The display of a bedside trainer turns 90 degrees to each side on top of a column, and must stay wherever it is left. This part is its pivot. Taking the column cap's top face as zero, the cap has a 30 mm bore that runs 33 mm down, and a curved slot 4.6 mm wide at 19 mm radius that limits the turn. Above the cap, a steel tube of 46 mm with a 3 mm wall carries the display. A cable with its plug needs a passage of at least 16 mm. Someone may lean on the display with 100 N, 250 mm above the cap. It has to lift out for service; 800 a year are required.

Every face that matters is round and on one axis, so this is a lathe part. S235 lets the display's tube be welded to it.

The journal is 29.9 mm in the 30 mm bore. A 46 mm collar, 10 mm high, rests on the cap, and above it a 39.8 mm step centres the tube for welding. Just below the cap a groove takes a circlip, which stops the display from being pulled out but comes off for service.

A second groove, 26 mm in diameter, holds a 2.5 mm O-ring. It is squeezed to 2 mm in the bore, and its friction keeps the display where it is put. With the 18 mm cable bore this is the weakest section, and 25 N m gives 25,000 / 1,330 = 19 MPa there.

A reamed 4 mm hole under the collar, at 19 mm radius, takes the stop pin. The journal stays free of paint.

CAD program (CadQuery, mm):

```python
"""Stem spigot. z points up, and z = 0 lies 5 mm below the cap's top face."""

import cadquery as cq

LEAD_IN = 0.5  # chamfer of shaft ends, bores and seats

CAP_T = 5
CAP_DEPTH = 28
STEM_STOP_R = 19
STEM_TUBE_D = 46
STEM_BORE_D = 18
# steps of (diameter, length) from the lower end up
STEM_SPIGOT = [(29.9, 3.3), (28.6, 1.6), (29.9, 14), (26, 3.4), (29.9, 15.7), (STEM_TUBE_D, 10), (39.8, 5)]

# The turned piece, as an outline of (radius, z)
z = -CAP_DEPTH - 5
outline = [(STEM_BORE_D / 2, z)]
for d, step in STEM_SPIGOT:
    outline += [(d / 2, z), (d / 2, z + step)]
    z += step
outline.append((STEM_BORE_D / 2, z))

piece = cq.Workplane("XZ").polyline(outline).close().revolve(360, (0, 0, 0), (0, 1, 0))

# outer corners are chamfered, but not those of a groove
piece = piece.faces("<Z or >Z").edges().chamfer(LEAD_IN)
piece = piece.edges("%CIRCLE").edges(cq.selectors.RadiusNthSelector(-1)).chamfer(LEAD_IN)

# Blind reamed hole, up from the shoulder
r, depth = 4 / 2, 6.5
mouth = r + LEAD_IN
drill_r = r - 0.1
drill_depth = depth + 0.5  # the drill goes 0.5 further than the reamer
stop_hole = (
    cq.Workplane("XZ", origin=(0, STEM_STOP_R, CAP_T))
    .polyline([
        (0, -1),
        (mouth, -1),
        (mouth, 0),
        (r, LEAD_IN),
        (r, depth),
        (drill_r, depth),
        (drill_r, drill_depth),
        (0, drill_depth + 0.6 * drill_r),
    ])
    .close()
    .revolve(360, (0, 0, 0), (0, 1, 0))
)

result = piece.cut(stop_hole)
```
